This roof keeps dust and dropped parts off the guides and screw of a linear module. It spans the 630 mm between two end walls. Heights count from the module's underside. At 48.7 mm high and 34 mm either side of the centre line, one wall offers two M3 screws that reach 8 mm past its face, and the other two 2.5 mm pins that stand out 9 mm. A carriage runs underneath, with its top at 45.5 mm, a ridge to 50 mm within 18 mm of the centre, and two channels down to 44.2 mm, between 30.5 and 37.5 mm out. Its uprights pass 46.5 mm out on both sides, and a bridge between them passes overhead, 57.8 mm high in the middle and 51.5 mm at 45 mm out. Once the two screws, the bridge and the pinned wall are off, the roof must lift straight out between the uprights. It carries no machine load; 1,000 are needed a year.

The shape is the same over its whole length, so I extrude it in 6063-T6, saw it to 628 mm and anodise it. That leaves a 2 mm seam at the pinned end, so length errors never push the walls apart.

It is 90 mm wide, 1.5 mm clear of each upright. The skin, 2 mm thick at the crown, rises to 55 mm, with its sides turned down to 47 mm, which stiffens the long span and stays above the carriage's 45.5 mm.

Two screw ports run the full length inside, at the given positions. Their 2.5 mm bore is the core size for M3, so one end only needs tapping, 10 mm deep. At the other end they are opened to 2.8 mm, 9 mm deep, to slide over the pins. A 1.4 mm slit along each port keeps the section open, so no hollow die is needed. The ports reach down to about 45.5 mm, 1.3 mm above the carriage's channels.

CAD program (build123d, mm):

```python
"""Cover."""

from build123d import *

BASE_L = 630
MOUTH = 0.6  # by which a chamfer widens a small hole
PITCH = {2.5: 0.45, 3: 0.5, 4: 0.7, 5: 0.8, 6: 1}
COVER_HALF, COVER_TOP, COVER_EAVE, COVER_LOW, COVER_T, COVER_R = 45, 55, 49.8, 47, 2, 3
PANEL_HALF, PANEL_CROWN, PANEL_STEP, PANEL_RAMP, SLOPE_CROWN = 24, 0.7, 0.6, 0.8, 0.5
PORT, PORT_D, PORT_BOSS_D, PORT_SLIT, PORT_THREAD = (34, 48.7), 2.5, 6.6, 1.4, 10  # screw ports
PORT_ROOT_R, PORT_SLIP, PORT_SLIP_L = 0.5, 2.8, 9
COVER_GAP = 2  # open seam at the pinned end
SIDES = (-1, 1)


def pair(y, z):
    return [(side * y, z) for side in SIDES]


def outline(corners):
    """A polygon from corners (u, v) or (u, v, radius)."""
    with BuildSketch() as shape:
        with BuildLine():
            Polyline(*[c[:2] for c in corners], close=True)
        make_face()
        for u, v, radius in (c for c in corners if len(c) == 3):
            fillet(shape.vertices().sort_by_distance((u, v, 0))[0], radius)
    return shape.sketch


def turned(profile, axis=Axis.Z):
    """A body of revolution from (radius, place along the axis)."""
    with BuildPart() as body:
        section = Plane.XZ * outline(profile) if axis == Axis.Z else outline([(c[1], c[0], *c[2:]) for c in profile])
        revolve(section, axis)
    return body.part


def hole(d, depth, mouth=0, cone=None):
    """A hole down from z = 0. mouth: the diameter of its 90 degree chamfer; cone: the diameter of the drill whose point ends it."""
    top = [(mouth / 2, 0), (d / 2, (d - mouth) / 2)] if mouth else [(d / 2, 0)]
    return turned([(0, 0), *top, (d / 2, -depth), (0, -depth - 0.18 * (cone or 0))])


def tapped(size, thread, drilled=None):
    """A tapped hole down from z = 0, blind if drilled is given."""
    core = size - PITCH[size]
    if not drilled:
        return hole(size, thread)
    return turned([(0, 0), (size / 2, 0), (size / 2, -thread), (core / 2, -thread), (core / 2, -drilled), (0, -drilled - 0.18 * core)])


def facing(x, way, y=0, z=0):
    """A place across the travel whose z points along +x (way = 1) or -x (way = -1)."""
    return Location((x, y, z), (0, 90 * way, 0))


def across(x, way, places):
    return [facing(x, way, y, z) for y, z in places]


def roof(low, inset=0, panel=True):
    """The cover's crowned contour, filled down to z = low."""
    top, half = COVER_TOP - inset, COVER_HALF - inset
    crease = (PANEL_HALF, top - PANEL_CROWN)
    foot = (PANEL_HALF + PANEL_RAMP, top - PANEL_CROWN - PANEL_STEP) if panel else crease
    eave = (half, COVER_EAVE - inset * 0.8)
    with BuildSketch() as shape:
        with BuildLine():
            ThreePointArc((-crease[0], crease[1]), (0, top), crease)
            for side in SIDES:
                if panel:
                    Line((side * crease[0], crease[1]), (side * foot[0], foot[1]))
                SagittaArc((side * foot[0], foot[1]), (side * eave[0], eave[1]), side * SLOPE_CROWN)
            Polyline(eave, (half, low), (-half, low), (-half, eave[1]))
        make_face()
        fillet([shape.vertices().sort_by_distance((side * half, eave[1], 0))[0] for side in SIDES], COVER_R - inset)
    return shape.sketch


def cover_section():
    with BuildSketch() as shape:
        add(roof(COVER_LOW))
        add(roof(COVER_LOW - 1, inset=COVER_T, panel=False), mode=Mode.SUBTRACT)
        with Locations(*pair(*PORT)):
            Circle(PORT_BOSS_D / 2)
            Rectangle(PORT_BOSS_D, PORT_BOSS_D, align=(Align.CENTER, Align.MIN))
            Circle(PORT_D / 2, mode=Mode.SUBTRACT)
            Rectangle(PORT_SLIT, PORT_BOSS_D, align=(Align.CENTER, Align.MAX), mode=Mode.SUBTRACT)
        add(roof(0), mode=Mode.INTERSECT)
        roots = [(y + side * PORT_BOSS_D / 2, z + COVER_T, 0) for y, z in pair(*PORT) for side in SIDES]
        fillet([shape.vertices().sort_by_distance(root)[0] for root in roots], PORT_ROOT_R)
    return shape.sketch


with BuildPart() as cover:
    extrude(Plane.YZ * cover_section(), BASE_L - COVER_GAP, dir=(1, 0, 0))
    with Locations(*across(BASE_L - COVER_GAP, 1, pair(*PORT))):
        add(tapped(3, PORT_THREAD), mode=Mode.SUBTRACT)
    with Locations(*across(0, -1, pair(*PORT))):  # sliding fit on the pins
        add(hole(PORT_SLIP, PORT_SLIP_L, PORT_SLIP + MOUTH), mode=Mode.SUBTRACT)

result = cover.part
```
